Inside a serving robot, an upper deck with the main circuit board stands over a lower deck with the motor electronics. Four equal posts hold them apart, so we need 2,400 a year.

Both decks are 4.76 mm aluminium plate. Between their facing surfaces there must be 130 mm. The posts stand on a rectangle of 230 x 210 mm, and the upper deck's rounded corners end 15 mm from each post's axis.

The weight is small; the sideways load counts. The mast that carries the robot's figure is stayed at the upper deck. When somebody pushes the figure until the robot is about to tip, each post takes some 110 N sideways at its upper end, while the decks stay parallel. The upper deck is taken off for repairs, and the space is dry.

With both ends held by the decks, 110 N bends the post most at its ends: 110 N x 65 mm = 7.2 N m. The ends are also where the threads are, so I size that section. A 12.7 mm bar with a 6 mm hole has 191 mm³, which gives 37 MPa. 6061-T6 yields at several times that.

The bar keeps its stock diameter, so only the ends are machined: faced to 130 mm, chamfered 0.5 mm and tapped M6. The width also gives the deck a broad face to sit on, well inside the 15 mm to its corner.

The threads are 16 mm deep. An M6 x 16 screw through 4.76 mm of deck uses 11 mm of that and can't bottom. A small countersink keeps the first thread from standing proud of the face. Both ends are alike, so the post can't be fitted the wrong way up.

The model, in build123d:

```python
"""Upper post."""

from build123d import *

PITCH = {3: 0.5, 4: 0.7, 5: 0.8, 6: 1, 8: 1.25, 10: 1.5}
POST_D = 12.7
UPPER_POST_L = 130
TAP_DEPTH = 16
MOUTH = 0.3
UP = (Align.CENTER, Align.CENTER, Align.MIN)
DOWN = (Align.CENTER, Align.CENTER, Align.MAX)


def drilled(places, d, depth=10):
    """Round holes, that deep from each place."""
    with Locations(*places):
        Cylinder(d / 2, 2 * depth, mode=Mode.SUBTRACT)


def tapped_blind(places, size, depth):
    """Threads that deep, in core holes that go further."""
    drilled(places, size, depth)
    drilled(places, size - PITCH[size], depth + 3.5 * PITCH[size])


def tapped_end(place, size=6, depth=TAP_DEPTH):
    """A countersunk thread in the end of a turned piece."""
    tapped_blind([place], size, depth)
    with Locations(place):
        Cone(0, size / 2 + MOUTH, size / 2 + MOUTH, align=DOWN, mode=Mode.SUBTRACT)


def tapped_ends(length):
    """M6 in both ends of a post."""
    tapped_end(Rot(180, 0, 0))
    tapped_end(Pos(0, 0, length))


length = UPPER_POST_L

with BuildPart() as post:
    Cylinder(POST_D / 2, length, align=UP)
    chamfer(post.edges().filter_by(GeomType.CIRCLE), 0.5)
    tapped_ends(length)

result = post.part
```
